A coreless motor of 6 mm diameter drives a micro servo's gear train through this first gear. Distances are from the motor's front face.

- Shaft: 0.6 mm, tip at 3.2 mm. A fine knurl from 0.8 to 1.9 mm stands 0.015 mm proud; the rest is plain.
- The shaft passes through a 2.4 mm hole in a deck, from 0.45 to 1.05 mm.
- Driven wheel: acetal, its teeth in silicone grease; 36 teeth, module 0.15 mm, 25° pressure angle, profile shift −0.35, at 3.395 mm centres including 0.02 mm for backlash. Its face runs from 2.2 to 3.0 mm, and its tip circle has a 2.84 mm radius.
- Reduction: 4 : 1.
- Torque to survive: 0.35 mN·m; about 30,000 rpm at the highest voltage.

It must be quiet and cheap, at 100,000 a year.

Nine teeth give the 4 : 1 reduction and fit the centre distance. A shift of +0.35 strengthens them and matches the wheel. Acetal runs quietly against the next gear as long as the teeth are greased; both are acetal, and dry they would squeak and wear. Micro-moulding makes the teeth and the bore in one shot.

The difficulty is holding it. Under the tooth roots only about 0.2 mm of plastic surrounds the 0.6 mm bore, and a press fit there could split it. So the grip is moved to a hub, 2 mm across and 1.2 mm long, with 0.7 mm of wall. It lies over the knurl; the teeth lie over plain shaft.

The hub clears the deck's hole by 0.2 mm all round and ends 0.2 mm below the driven wheel. The teeth are 1.2 mm long and overlap that wheel's 0.8 mm face at both ends. A lead-in starts the bore on the shaft, and pressing the part flush with the tip sets its height.

The model, in CadQuery:

```python
"""Motor pinion. Only the thick hub is pressed over the knurl; under the teeth the shaft is plain. Pressed flush with the shaft's tip.

z = 0 is the hub's end, 0.8 mm from the motor's front face; Z points toward the shaft's tip.
"""

import cadquery as cq
from math import acos, cos, degrees, pi, radians, sin, tan

LEAD_IN = 0.1
PRESSURE_ANGLE = 25
MOTOR_PINION = (9, 0.15, 0.35, 1.25, 0.65)  # count, module, shift, tip, foot

MOTOR_SHAFT_D = 0.6
MOTOR_PINION_L, PINION_HUB_D, PINION_HUB_L = 2.4, 2, 1.2


def polar(radius, angle):
    return radius * cos(radians(angle)), radius * sin(radians(angle))


def toothed(teeth, tooth_at, z):
    """An involute spur outline with full round roots, and a tooth centred on the angle tooth_at."""
    count, module, shift, tip, foot = teeth
    pressure, pitch_r = radians(PRESSURE_ANGLE), module * count / 2
    base_r, foot_r, tip_r = pitch_r * cos(pressure), pitch_r - module * foot, pitch_r + module * tip

    def roll(radius):
        return acos(min(base_r / radius, 1))

    def half_angle(radius):
        return degrees((pi / 2 + 2 * shift * tan(pressure)) / count + tan(pressure) - pressure - tan(roll(radius)) + roll(radius))

    half_gap = radians(180 / count - half_angle(foot_r))
    lean = half_gap + roll(foot_r)
    root_r = foot_r * (cos(half_gap) - sin(half_gap) * (1 - sin(lean)) / cos(lean))
    radii = [foot_r + (tip_r - foot_r) * k / 5 for k in range(6)]

    outline = cq.Workplane("XY", origin=(0, 0, z)).moveTo(*polar(foot_r, tooth_at - half_angle(foot_r)))
    for k in range(count):
        middle = tooth_at + k * 360 / count
        rising, falling = ([polar(r, middle + side * half_angle(r)) for r in radii] for side in (-1, 1))
        outline = (
            outline.spline(rising[1:], includeCurrent=True)
            .threePointArc(polar(tip_r, middle), falling[-1])
            .spline(falling[-2::-1], includeCurrent=True)
            .threePointArc(polar(root_r, middle + 180 / count), polar(foot_r, middle + 360 / count - half_angle(foot_r)))
        )
    return outline.close()


def gap_at(teeth, angle, z):
    return toothed(teeth, angle + 180 / teeth[0], z)


def bore(diameter, depth):
    """A hole with a lead-in at its mouth, which is z = 0; a negative depth goes down."""
    radius, inward = diameter / 2, 1 if depth > 0 else -1
    return (
        cq.Workplane("XZ")
        .polyline([(0, 0), (radius + LEAD_IN, 0), (radius, inward * LEAD_IN), (radius, depth), (0, depth)])
        .close()
        .revolve(360, (0, 0, 0), (0, 1, 0))
    )


pinion = (
    cq.Workplane("XY")
    .circle(PINION_HUB_D / 2)
    .extrude(PINION_HUB_L)
    .union(gap_at(MOTOR_PINION, 180, PINION_HUB_L).extrude(MOTOR_PINION_L - PINION_HUB_L))
    .cut(bore(MOTOR_SHAFT_D, MOTOR_PINION_L))
)

result = pinion
```
